- Job: the cross member at each end of a rover's frame; it carries two wheel legs. One part must serve both ends.
- Datum: middle of the beam's underside; x forward, y left, z up.
- Two aluminium frame rails, 25 wide and 30 deep, cross it at y = ±225 with their tops at z = 33, and are fixed to it for good.
- Leg heads at y = ±275: body 43 across, flange 68 across lying on the beam, four M5 on a radius of 28.
- From below: a plastic tub's flange, with M4 at (±27, ±204), and an inverter, with M5 at (±24, ±110). Both need a flat face.
- Lead sockets of 14 at y = ±204; an M4 earth stud at the middle.
- A sensor bracket on the front face, x = 45: two M4 at y = ±40, z = 22.
- Load: 600 N upward at a wheel, 77 outboard of its leg head.
- Outdoors; 100 a year.

The wheel's 600 N acts 114 mm outside the rail's edge, so the beam must resist about 69 N m there. A channel of 3 mm 5052 sheet, 90 wide and 33 high, has a section modulus of about 1,730 mm³. That gives 40 MPa beside the rail, well under even the softened metal beside a weld.

The flanges point up. This leaves the underside flat for tub and inverter, and lets the rails lie on the web with their tops flush. Notches let the rails through both flanges. They run in past the bend, so no rail sits on a radius; the welded rail carries the flanges' force across.

Four windows with 12 mm corners lighten the web between the rails, where the stress reaches about 46 MPa. The blank is laser-cut with its large holes and folded twice. The seats for clinch nuts and the earth stud are drilled in a jig, because a pressed-in fastener needs a truer hole. Both ends take the same part; the bracket, stud and inverter holes stay empty at the rear.

The model, in CadQuery:

```python
"""Axle beam, drawn at its height in the rover: the brief's datum lies at z = 320 here."""

import math
import cadquery as cq

SIDES = (1, -1)
QUARTERS = [(1, 1), (1, -1), (-1, 1), (-1, -1)]
CLEAR = {2: 2.4, 3: 3.4, 4: 4.5, 5: 5.5, 6: 6.6}  # clearance holes
CLINCH_HOLE = 5.4
KINGPIN_Y = 275
FRAME_Z = 320  # underside of the axle beams
HEAD_D = 43
HEAD_BOLT_R = 28
BEAM_HALF, BEAM_W, BEAM_H, BEAM_T = 316, 90, 33, 3
BEAM_WINDOW_X, BEAM_WINDOWS = 28, ((25, 92), (128, 186))
TUBE = 25
RAIL_Y = 225
LEAD_Y, WHEEL_SOCKET_D, TUB_SCREW = 204, 14, (27, 204)
EARTH_LUG_D = 4
INVERTER_SCREWS = (24, 110)
BRACKET_SCREW = (40, 342)


def quarters(x, y):
    return [(sx * x, sy * y) for sx, sy in QUARTERS]


WEB_Z = FRAME_Z + BEAM_T
bolt = HEAD_BOLT_R * math.sqrt(0.5)
HEAD_HOLES = [(x, s * KINGPIN_Y + y) for s in SIDES for x, y in quarters(bolt, bolt)]

# The folded channel: outer bend radius 2 * BEAM_T, inner BEAM_T
inside = (
    cq.Workplane("XY", origin=(0, 0, WEB_Z))
    .box(BEAM_W - 2 * BEAM_T, 2 * BEAM_HALF, BEAM_H - BEAM_T, centered=(True, True, False))
    .faces("<Z").edges("|Y").fillet(BEAM_T)
)
beam = (
    cq.Workplane("XY", origin=(0, 0, FRAME_Z))
    .box(BEAM_W, 2 * BEAM_HALF, BEAM_H, centered=(True, True, False))
    .faces("<Z").edges("|Y").fillet(2 * BEAM_T)
    .cut(inside)
)

# Seen from above: windows in the web, and notches in which the rails pass through both flanges
for y0, y1 in BEAM_WINDOWS:
    for s in SIDES:
        window = (
            cq.Workplane("XY", origin=(0, s * (y0 + y1) / 2, FRAME_Z))
            .rect(2 * BEAM_WINDOW_X, y1 - y0)
            .extrude(BEAM_T)
            .edges("|Z").fillet(12)
        )
        beam = beam.cut(window)

notch_x0, notch_x1 = BEAM_W / 2 - 2 * BEAM_T - 1, BEAM_W
notches = (
    cq.Workplane("XY", origin=(0, 0, FRAME_Z))
    .rarray(notch_x0 + notch_x1, 2 * RAIL_Y, 2, 2)
    .rect(notch_x1 - notch_x0, TUBE + 0.2)
    .extrude(BEAM_H)
)
beam = beam.cut(notches)

# Holes in the web
for points, d in (
    ([(0, s * KINGPIN_Y) for s in SIDES], HEAD_D + 0.3),
    ([(0, s * LEAD_Y) for s in SIDES], WHEEL_SOCKET_D),
    (HEAD_HOLES + quarters(*INVERTER_SCREWS), CLEAR[5]),
    (quarters(*TUB_SCREW), CLINCH_HOLE),  # clinch nuts
    ([(0, 0)], EARTH_LUG_D),  # earth stud
):
    beam = beam.cut(
        cq.Workplane("XY", origin=(0, 0, FRAME_Z)).pushPoints(points).circle(d / 2).extrude(BEAM_T)
    )

# Clinch nuts of the brackets, in one flange
bracket_holes = (
    cq.Workplane("YZ", origin=(BEAM_W / 2, 0, 0))
    .pushPoints([(s * BRACKET_SCREW[0], BRACKET_SCREW[1]) for s in SIDES])
    .circle(CLINCH_HOLE / 2)
    .extrude(-BEAM_T - 3)
)
result = beam.cut(bracket_holes)
```
